Hanging from the frame of a mobile robot, this part guides a wheel arm's coil spring and limits the arm's swing at both ends. Measured down from the frame's underside, the arm's upper face must stop at 114.1 mm against a 4 mm rubber ring (8 mm bore, 14 mm outside) and its lower face at 162 mm against a 4 mm rubber pad of 8.4 mm bore, held by a washer; the arm has a slot 14 x 9 mm for the part, and the spring's inside diameter is 16 mm. An M5 screw comes down through the frame and another holds the washer. The upper stop takes up to 370 N, the lower one 85 N, and 300 a year are wanted.

One turned rod does all three jobs. The upper 110.1 mm is 14 mm thick, which leaves the spring 1 mm all round. Its shoulder backs the rubber ring over the ring's whole face: 370 N on 104 mm² is 3.6 MPa. The arm bears on less of the ring, because its slot lies there: at the upper stop, with the slot some 2 mm off the rod's centre, about 60 mm² is left, and 370 N on that is 6.2 MPa. That is too much for a common soft rubber, so the ring should be ordered in polyurethane of 90 Shore A, at the same size.

Below the shoulder an 8 mm tail passes through the arm's slot, with 0.5 mm at each side and about 3 mm at each end for the arc that the arm describes. The rod ends at 166 mm, level with the pad's underside, so the washer seats on steel and the pad isn't squeezed by its screw.

Both ends have M5 threads 10 mm deep. The loads are small, so I choose free-cutting 11SMnPb30, which turns and taps quickly, and zinc plate it. A chamfer at the top and a small one at the tail ease assembly.

The model, in OpenSCAD:

```openscad
// Guide rod.

$fn = 96;

PITCH = [[3, 0.5], [4, 0.7], [5, 0.8], [6, 1], [8, 1.25]];
LID_Z = 208;
PLATE_T = 4;
FRAME_Z = LID_Z - PLATE_T;
PIVOT_Z = 50;
ARM_BOTTOM = 8;
ARM_TOP = 24;
SPRING_ARM = 190;
SWING = 4.6;  // 10 mm at the wheel
ROD_D = 14;
ROD_TAIL_D = 8;
ROD_THREAD = [5, 10];
PAD_D = 18;
PAD_T = 4;
BUMP_Z = round(10 * (PIVOT_Z + (SPRING_ARM + ROD_D / 2) * tan(SWING) + ARM_TOP / cos(SWING))) / 10;
DROOP_Z = round(10 * (PIVOT_Z - (SPRING_ARM + PAD_D / 2) * tan(SWING) + ARM_BOTTOM / cos(SWING))) / 10;
eps = 0.01;

// A hole from the origin down.
module hole(d, depth) {
    translate([0, 0, -depth])
        cylinder(d = d, h = depth + eps);
}

module blind_thread(d, depth) {
    pitch = lookup(d, PITCH);
    hole(d, depth);
    hole(d - pitch, depth + 2 * pitch);
}

// The half section of a turned piece, from [diameter, z] corners.
module half_section(profile) {
    polygon([for (p = profile) [p[0] / 2, p[1]]]);
}

ROD_SHOULDER = BUMP_Z + PAD_T - FRAME_Z;
ROD_END = DROOP_Z - PAD_T - FRAME_Z;
GUIDE_ROD = [
    [0, 0],
    [ROD_D - 1, 0],
    [ROD_D, -0.5],
    [ROD_D, ROD_SHOULDER],
    [ROD_TAIL_D, ROD_SHOULDER],
    [ROD_TAIL_D, ROD_END + 0.3],
    [ROD_TAIL_D - 0.6, ROD_END],
    [0, ROD_END]
];

module rod() {
    difference() {
        rotate_extrude() half_section(GUIDE_ROD);
        blind_thread(ROD_THREAD[0], ROD_THREAD[1]);
        translate([0, 0, ROD_END])
            mirror([0, 0, 1])
                blind_thread(ROD_THREAD[0], ROD_THREAD[1]);
    }
}

rod();
```
